This is the cover that closes a waterproof servo from below and keeps its circuit board in place. Measure down from the seam, and x from the body's middle, with the lead at the minus end.

The body above is 40.4 × 20.2 mm at the seam. Its lip, 37.2 × 17 mm with 4.9 mm corner cuts and 0.82 mm thick, hangs down 1.6 mm and carries a 0.9 mm sealing cord. The board's underside is 1.6 mm above the seam, its edges at y = ±7.43; it needs holding up near x = -12.6 and 0.4, where ledges in the body stand 0.2 mm above its top face. The motor, 15.5 mm across at x = 9.6, reaches down 8 mm. A rubber grommet for the lead needs an opening 5.4 mm wide, centred 4 mm down, and an 8.4 mm wide flat behind it.

Four 2 × 28 mm screws at x = ±17.9, y = ±7.75, with 3.4 × 1.3 mm heads, must reach 20.5 mm above the seam. The frame's opening is 41 × 20.5 mm, and you may go 14 mm down. IP54; 100,000 a year.

The cover is a shallow tray with ribs and a sealing rebate, so it is moulded in PA6-GF30 and drawn straight off its core. It is 9.8 mm deep. The 1.3 mm floor clears the motor by 0.5 mm.

The lip's end has 0.1 mm of play all round. Nearer the seam, a rebate 1.2 mm deep leaves 0.64 mm beside the lip and squeezes the cord by 29 per cent. Its mouth is bevelled so that the cord enters without being cut.

Screws that must reach 20.5 mm need seats 7.5 mm below the seam, so the heads sink into the base. They stand outside the rebate and need no seals.

Four ribs carry fingers, 0.9 by 0.95 mm, that pass inside the lip and end at the board's underside. Closing the cover traps the board without screws.

The lead's notch is open to the seam, so the grommet drops in complete with its wires, and the wall behind it is cut flat for the flange.

The part in FreeCAD (millimetres):

```python
"""Bottom case. z runs up from the underside of the base, so the seam is at z = 9.8."""

import math
import FreeCAD as App
import Part
from FreeCAD import Vector

LENGTH = 40.4
WIDTH = 20.2
CORNER = 1.2
DRAFT = 0.5
LOWER_SEAM, UPPER_SEAM = 9.8, 24.7
TOP_DRAFT = 1.8
RELIEF, RELIEF_H, BASE_EDGE = 3.9, 0.8, 0.7  # the four lower corners are relieved, and the base is rounded
EAR_Z = 25.7
LIP_L, LIP_W, LIP_CUT = 37.2, 17, 4.9  # the eight-sided lip of the body above, inside the screws
LIP_T = 0.82
LIP_H = 1.6
LIP_R = 2.5
LIP_PLAY = 0.1
GLAND_W = 0.64
GLAND_H = 1.2
FLOOR = 1.3
TRAY_CUT = 0.5
WEB, INSIDE_R = 0.9, 0.5
SCREW_X, SCREW_Y = 35.8, 15.5
SCREW_HEAD = 3.4
SCREW_SEAT = 2.3
SCREW_CLEAR = 2.2
GAP = 0.2
END_PLAY = 0.05
BREAK = 0.15
BOARD_Z = 11.4
LEDGE_X, LEDGE_REACH = (-12.6, 0.4), 0.95
GROMMET_Z = 5.8
GROMMET_NECK = 5.4
GROMMET_BACK = 2.1
GROMMET_BACK_W = 8.4


def lean(height):
    return height * math.tan(math.radians(DRAFT))


def inset(z):
    """How far the outside has leant in at a height. The cover narrows downwards from the seam; the terms for heights above the seam are not used here."""
    return lean(abs(min(z, UPPER_SEAM) - LOWER_SEAM)) + max(z - EAR_Z, 0) * math.tan(math.radians(TOP_DRAFT))


def rounded(points, radius):
    """A closed wire through the points, with every corner rounded."""
    arcs = []
    for i, p in enumerate(points):
        a = (points[i - 1] - p).normalize()
        b = (points[(i + 1) % len(points)] - p).normalize()
        half = a.getAngle(b) / 2
        setback = radius / math.tan(half)
        middle = p + (a + b).normalize() * (radius / math.sin(half) - radius)
        arcs.append((p + a * setback, middle, p + b * setback))
    edges = []
    for i, (start, middle, end) in enumerate(arcs):
        edges.append(Part.Arc(start, middle, end).toShape())
        edges.append(Part.LineSegment(end, arcs[(i + 1) % len(arcs)][0]).toShape())
    return Part.Wire(edges)


def rectangle(length, width, centre):
    """The corners of a level rectangle."""
    return [centre + Vector(sx * length / 2, sy * width / 2, 0) for sx, sy in ((-1, -1), (1, -1), (1, 1), (-1, 1))]


def case_outline(z):
    return rounded(rectangle(LENGTH - 2 * inset(z), WIDTH - 2 * inset(z), Vector(0, 0, z)), CORNER - inset(z))


def lip_outline(z, grow=0.0, cut=0.0, back=0.0):
    """The eight-sided outline of the lips, grown all round; cut deepens its corners, back shortens its far end."""
    x, y = LIP_L / 2 + grow, LIP_W / 2 + grow
    c = LIP_CUT + cut + grow * (2 - math.sqrt(2))
    points = [(x - back, y - c), (x - back - c, y), (c - x, y), (-x, y - c), (-x, c - y), (c - x, -y), (x - back - c, -y), (x - back, c - y)]
    return rounded([Vector(px, py, z) for px, py in points], LIP_R + grow)


def screw_places(z):
    return [Vector(sx * SCREW_X / 2, sy * SCREW_Y / 2, z) for sx in (-1, 1) for sy in (-1, 1)]


def rim_edges(part, z):
    """The level edges at a height."""
    return [e for e in part.Edges if abs(e.CenterOfMass.z - z) < 0.001]


def notch_outline(x, grow=0.0):
    """The cable notch, open to the lower seam, grown all round."""
    r = GROMMET_NECK / 2 + grow
    top = LOWER_SEAM + grow
    left, right = Vector(x, -r, GROMMET_Z), Vector(x, r, GROMMET_Z)
    arc = Part.Arc(left, Vector(x, 0, GROMMET_Z - r), right).toShape()
    sides = Part.makePolygon([right, Vector(x, r, top), Vector(x, -r, top), left])
    return Part.Wire([arc] + sides.Edges)


step = LOWER_SEAM - LIP_H - 0.1
case = Part.makeLoft([case_outline(0), case_outline(LOWER_SEAM)], True, True)
case = case.makeFillet(BASE_EDGE, rim_edges(case, 0))
for corner in rectangle(LENGTH, WIDTH, Vector(0, 0, 0)):
    relief = rounded(rectangle(2 * RELIEF, 2 * RELIEF, corner), SCREW_HEAD / 2)
    case = case.cut(Part.Face(relief).extrude(Vector(0, 0, RELIEF_H)))

# room, seat of the lip and gasket rebate
room = Part.makeLoft([lip_outline(FLOOR, LIP_PLAY - lean(step - FLOOR), TRAY_CUT), lip_outline(step, LIP_PLAY, TRAY_CUT)], True, True)
room = room.makeFillet(INSIDE_R, rim_edges(room, FLOOR))
case = case.cut(room)
case = case.cut(Part.Face(lip_outline(step, LIP_PLAY)).extrude(Vector(0, 0, LOWER_SEAM - step)))
case = case.cut(Part.Face(lip_outline(LOWER_SEAM, GLAND_W)).extrude(Vector(0, 0, -GLAND_H)))
case = case.cut(Part.makeLoft([lip_outline(LOWER_SEAM - 2 * BREAK, GLAND_W), lip_outline(LOWER_SEAM, GLAND_W + BREAK)], True, True))

# cable notch, and behind it a flat seat for the grommet's flange
case = case.cut(Part.Face(notch_outline(-LENGTH / 2)).extrude(Vector(2, 0, 0)))
seat = []
for z in (FLOOR, LOWER_SEAM):
    d = lean(LOWER_SEAM - z)
    centre = Vector(-LIP_L / 2 - LIP_PLAY - END_PLAY + GROMMET_BACK, 0, z)
    seat.append(rounded(rectangle(2 * GROMMET_BACK - 2 * d, GROMMET_BACK_W + GAP - 2 * d, centre), INSIDE_R - d))
case = case.cut(Part.makeLoft(seat, True, True))

# ribs whose fingers trap the board under its ledges
finger = LIP_W / 2 - LIP_T - GAP
ribs = []
for x in LEDGE_X:
    for way in (-1, 1):
        sections = []
        for z in (FLOOR, step):
            d = lean(step - z)
            points = rectangle(WEB + 2 * d, 2 * LEDGE_REACH + 0.4 + 2 * d, Vector(x, way * (finger + GAP), z))
            sections.append(Part.makePolygon(points + points[:1]))
        ribs.append(Part.makeLoft(sections, True, True))
        y = way * (finger - LEDGE_REACH / 2)
        ribs.append(Part.makeBox(WEB, LEDGE_REACH, BOARD_Z - step, Vector(x - WEB / 2, y - LEDGE_REACH / 2, step)))
case = case.multiFuse(ribs).removeSplitter()

# sunk screw heads; the screws stand outside the gaskets
for place in screw_places(0):
    case = case.cut(Part.makeCylinder(SCREW_HEAD / 2 + 0.1, SCREW_SEAT, place))
    case = case.cut(Part.makeCone(SCREW_CLEAR / 2 + lean(LOWER_SEAM), SCREW_CLEAR / 2, LOWER_SEAM, place))

result = case.removeSplitter()
Part.show(result)
```
